The front bulkhead of a survey drone's pod ties the shell together ahead of the batteries. Coordinates are y sideways and z above the ground, in mm.

- The shell's inside is 53 from the middle at z 156, 71 at z 197 and 66 at z 240. Its belly is at z 147.
- A 3 mm battery floor meets the frame from behind, underside at z 156, with one tab 20 wide at y 0.
- A 3 mm equipment shelf meets it from ahead, underside at z 222, with an equal tab.
- Two leg-mount beams butt on its rear face at y ±40, below the floor.
- The rim of a battery hatch crosses overhead. Its lower edge is at z 244.
- Leads up to 3 mm thick pass at y ±52, between z 190 and 202.
- In a hard landing the floor may press down with 400 N.
- 100 a year.

The frame is a flat shape with two slots, so I cut it by laser from 4 mm plywood. That needs no tooling and bonds well to both the shell and the floors.

The outline follows the shell, less a 0.15 mm glue line, and is taken at the narrower of the frame's two faces so that it goes in. It stops at z 240, since a full ring would run into the hatch rim at 244.

The slots are 20.2 x 3.2 mm, 0.2 mm over the tabs. With 400 N on a tab, the bearing stress is 400 / (20 x 4) = 5 MPa, which plywood carries easily.

One window from z 165.5 to 214 lightens the frame and passes the leads. It leaves about 11 mm of ring at the sides, and 6 mm or more of wood between each slot and the window. Its corners have a 5 mm radius, so no crack starts there.

CAD program (CadQuery, mm):

```python
"""Nose frame."""

import math
import cadquery as cq

BOND = 0.15  # glue line
PLY = 3  # ribs, spars and floors
DRAFT = 3  # of the pod's and booms' sides from the seam
TALL = 800  # a cut that passes through everything
POD_WALL, POD_MID = 1.5, 197
POD = [(-340, 30, 239, 179, 2.2, 2.1), (-300, 43, 251, 166, 2.3, 2.4), (-250, 56, 264, 153, 2.5, 2.8),
       (-190, 69, 280, 143, 2.6, 3.2), (-130, 79, 296, 138, 2.9, 3.6), (-60, 84, 306, 138, 3.1, 3.7),
       (60, 86, 312, 138, 3.2, 3.7), (150, 87, 314, 138, 3.1, 3.7), (240, 86, 314, 138, 3, 3.6),
       (320, 83, 309, 139, 2.9, 3.4), (400, 73, 292, 145, 2.7, 3), (460, 56, 266, 156, 2.4, 2.6),
       (510, 33, 232, 172, 2.2, 2.2), (536, 14, 211, 183, 2, 2)]
FRAME = 4
FRAME_RING, NOSE_FRAME_TOP = 13, 240
FLOOR_Z = 156
SHELF_Z = 222
TAB = 20
ARCH_STEPS = 20


def tan(degrees):
    return math.tan(math.radians(degrees))


def steps(a, b, count):
    return [a + (b - a) * k / count for k in range(count + 1)]


def table(rows, x):
    """The rows' values at x, on smooth curves that never overshoot them."""
    k = min(max(sum(row[0] <= x for row in rows) - 1, 0), len(rows) - 2)
    step = rows[k + 1][0] - rows[k][0]
    t, values = (x - rows[k][0]) / step, []
    for i in range(1, len(rows[0])):
        before, rate, after = ((rows[j + 1][i] - rows[j][i]) / (rows[j + 1][0] - rows[j][0])
                               for j in (max(k - 1, 0), k, min(k + 1, len(rows) - 2)))
        p, q = (2 * rate * other / (rate + other) if rate * other > 0 else 0 for other in (before, after))
        values.append(rows[k][i] + step * t * (p + t * (3 * rate - 2 * p - q + t * (p + q - 2 * rate))))
    return values


def slopes(rows, x):
    return [(b - a) * 5 for a, b in zip(table(rows, x - 0.1), table(rows, x + 0.1))]


def curve(points, tangents):
    return cq.Edge.makeSpline([cq.Vector(*p) for p in points], tangents,
                              parameters=list(range(len(points))), scale=False)


def hull_size(rows, x, inset):
    """A section so far inside the skin; it grows fuller, which keeps the wall even at the corners."""
    half, top, belly, *fullness = table(rows, x)
    a, b, c = (inset * math.hypot(1, s) for s in slopes(rows, x)[:3])
    return half - a, top - b, belly + c, *(n + 0.42 * n * (n - 2) * inset / half for n in fullness)


def hull_arch(rows, mid, x, side, inset):
    """The upper (side 1) or lower (-1) half of a pod's or boom's section, in y and z."""
    half, top, belly, above, below = hull_size(rows, x, inset)
    high, n = (top - mid, above) if side > 0 else (belly - mid, below)
    lean, points = abs(high) * tan(DRAFT), []
    for c, s in ((math.cos(a), abs(math.sin(a))) for a in steps(0, math.pi, ARCH_STEPS)):
        r = (abs(c) ** n + s ** n) ** (1 / n)
        points.append(((half - lean * s / r) * c / r, mid + side * abs(high) * s / r))
    return curve(points, [cq.Vector(-lean, way * high) * (math.pi / ARCH_STEPS) for way in (1, -1)])


def hull_ring(rows, mid, x, inset):
    return cq.Wire.assembleEdges([hull_arch(rows, mid, x, side, inset) for side in (1, -1)])


def flat_arch(arch, side, level, radius):
    """The arch's edges when it is cut flat at a level, with rounded corners."""
    low, high = 0, ARCH_STEPS / 2
    for _ in range(60):
        u = (low + high) / 2
        touch = arch.positionAt(u, mode="parameter")
        along = arch.tangentAt(u, mode="parameter")
        center = touch + cq.Vector(-along.y, along.x) * (side * radius)
        if side * (center.y - level) + radius < 0:
            low = u
        else:
            high = u
    foot = cq.Vector(center.x, level)
    middle = center + ((touch - center) + (foot - center)).normalized() * radius
    left_touch, left_middle, left_foot = (cq.Vector(-p.x, p.y) for p in (touch, middle, foot))
    return [
        arch.trim(0, u),
        cq.Edge.makeThreePointArc(touch, middle, foot),
        cq.Edge.makeLine(foot, left_foot),
        cq.Edge.makeThreePointArc(left_foot, left_middle, left_touch),
        arch.trim(ARCH_STEPS - u, ARCH_STEPS),
    ]


x = 400
# the pod's section across the frame, where it is narrowest
tight = min((x - FRAME / 2, x + FRAME / 2), key=lambda at: hull_size(POD, at, 0)[0])
mortises = [(0, FLOOR_Z + PLY / 2), (0, SHELF_Z + PLY / 2)]
sill = FLOOR_Z + PLY / 2 + 8
head = SHELF_Z - 8

window = cq.Wire.assembleEdges([
    edge
    for side, level in ((1, head), (-1, sill))
    for edge in flat_arch(hull_arch(POD, POD_MID, tight, side, FRAME_RING), side, level, 5)
])
outline = (
    cq.Sketch()
    .face(hull_ring(POD, POD_MID, tight, POD_WALL + BOND))
    .face(window, mode="s")
    .push([(0, NOSE_FRAME_TOP + TALL / 2)])
    .rect(TALL, TALL, mode="s")
    .reset()
    .push(mortises)
    .rect(TAB + 0.2, PLY + 0.2, mode="s")
    .reset()
)

frame = cq.Workplane("YZ", origin=(x, 0, 0)).placeSketch(outline).extrude(FRAME / 2, both=True)

result = frame
```
